At the top of a transformer coil, the supply winding must stop short of the former's flange, and something must fill that gap. That filler is your part.

The winding is 5.3 mm thick (6.0 mm at the front, where taped leads cross it) on a rectangular tube of 35.3 x 49.3 mm with 1.5 mm corners. A 0.6 mm barrier goes over it, then an output winding that stops 6.6 mm from the same flange. Creepage from supply to output wire, round the barrier's edge, must be 10 mm.

Four sleeved leads leave upward through the filler at the front, which is one of the tube's 35.3 mm sides. From the centreline they stand at -11.25, -3.75, 3.75 and 11.25 mm; from the tube's front face at 1.0, 4.7, 5.1 and 5.1 mm. The outer two sleeves are 1.2 mm across, the inner two 1.4 mm.

The coil is made in one set-up on a winding machine, then varnished. 20,000 a year.

The width follows from the creepage path: 10 - 6.6 - 0.6 = 2.8 mm. Anything wider takes height from the winding.

It is insulating tape, wound by the same machine that lays the wire, so the coil never leaves its set-up. Tape can also close round the leads: each sleeve is laid across the band and the next laps hold it, which leaves four passages of 1.2 and 1.4 mm. A moulded ring would have to be threaded over them.

The band builds to 5.3 mm, level with the winding, so that the barrier above lies flat. At the front it is 0.7 mm thicker. The outermost 1.4 mm sleeve, centred at 5.1 mm, reaches 5.8 mm and would stand out of a 5.3 mm band; 6.0 mm buries it. The outside corners are rounded to about 7 mm, as tape lies when it builds up over a sharp tube.

The model, in build123d:

```python
"""Primary top margin. Origin on the tube's axis, at half the band's width; front toward -Y, flange toward +Z."""

from build123d import *

CORE_W, STACK, CORE_Z = 96, 46, 43
LEG = CORE_W / 6
TONGUE = 2 * LEG
WINDOW_H = 3 * LEG
BOBBIN_L, BORE_PLAY, TUBE_WALL, TUBE_R = 47.5, 0.5, 1.4, 1.5
BORE_W, BORE_D = TONGUE + BORE_PLAY, STACK + BORE_PLAY
TUBE_W, TUBE_D = BORE_W + 2 * TUBE_WALL, BORE_D + 2 * TUBE_WALL
LEDGE_Y = 30
LEDGE_H = 20
BOBBIN_Z = CORE_Z - (WINDOW_H - BOBBIN_L) / 2
PRIMARY = (0, 5.3)
TAP_ROOM = 0.7  # at the front, where two taped leads cross the primary's last layer
BOW = 1.1
PRIMARY_MARGIN = 2.8
LEADS = {"Primary": [("P0", 1, 0, 1, 0.13, 30, 0.44), ("P380", 2, 0, 4.7, 0.25, 29, 0.44),
                     ("P400", 3, 0, 5.1, 0.25, 29, 0.42), ("P415", 4, 0, 5.1, 0.13, 29, 0.4)],
         "Control": [("C0", 5, 0, 6.7, 0.13, 32, 0.46), ("C110", 6, 0, 7.9, 0.25, 32, 0.46), ("C220", 7, 0, 9, 0.13, 32, 0.46)],
         "Low voltage": [("S0", 8, 0, 11.25, 0.64, 32, 2.1), ("S12a", 9, -1, 11.25, 0.64, 32, 2.1),
                         ("S12b", 9, 1, 11.25, 0.64, 32, 2.1), ("S24", 10, -0.4, 11.1, 0.64, 32, 2.1)]}
SLEEVES = {0.13: 1.2, 0.25: 1.4, 0.64: 1.8}  # room for a sleeved lead, by its mm2
PITCH = 7.5
INPUTS = 4
OUTPUTS = 6
BACK_Y = 8.5
SEAT_Z = -2
POLE_Y = LEDGE_Y + BACK_Y
POLE_Z = BOBBIN_Z + BOBBIN_L / 2 + LEDGE_H - SEAT_Z


def row(count, pitch):
    return [(k - (count - 1) / 2) * pitch for k in range(count)]


def lead_out(n, aside, build):
    """Where pole n's lead leaves the coil, seen from above."""
    at = (POLES[n - 1] * Pos(aside, POLE_Y - TUBE_D / 2 - build)).position
    return at.X, at.Y


def coil_layer(inside, outside, height, leads=()):
    with BuildPart() as part:
        with BuildSketch():
            for build, mode in ((outside, Mode.ADD), (inside, Mode.SUBTRACT)):
                bulge = TAP_ROOM if build else 0
                with Locations((0, -bulge / 2)):
                    RectangleRounded(TUBE_W + 2 * build, TUBE_D + 2 * build + bulge, TUBE_R + BOW * build, mode=mode)
            for _, n, aside, build, mm2, *_ in leads:  # each sleeve is wound in between two laps of tape
                with Locations(lead_out(n, aside, build)):
                    Circle(SLEEVES[mm2] / 2, mode=Mode.SUBTRACT)
        extrude(amount=height / 2, both=True)
    return part.part


SIDES = [Rot(0, 0, 0), Rot(0, 0, 180)]  # input side, output side
POLES = [side * Pos(x, -POLE_Y, POLE_Z) for side, count in zip(SIDES, (INPUTS, OUTPUTS)) for x in row(count, PITCH)]

result = coil_layer(*PRIMARY, PRIMARY_MARGIN, LEADS['Primary'])
```
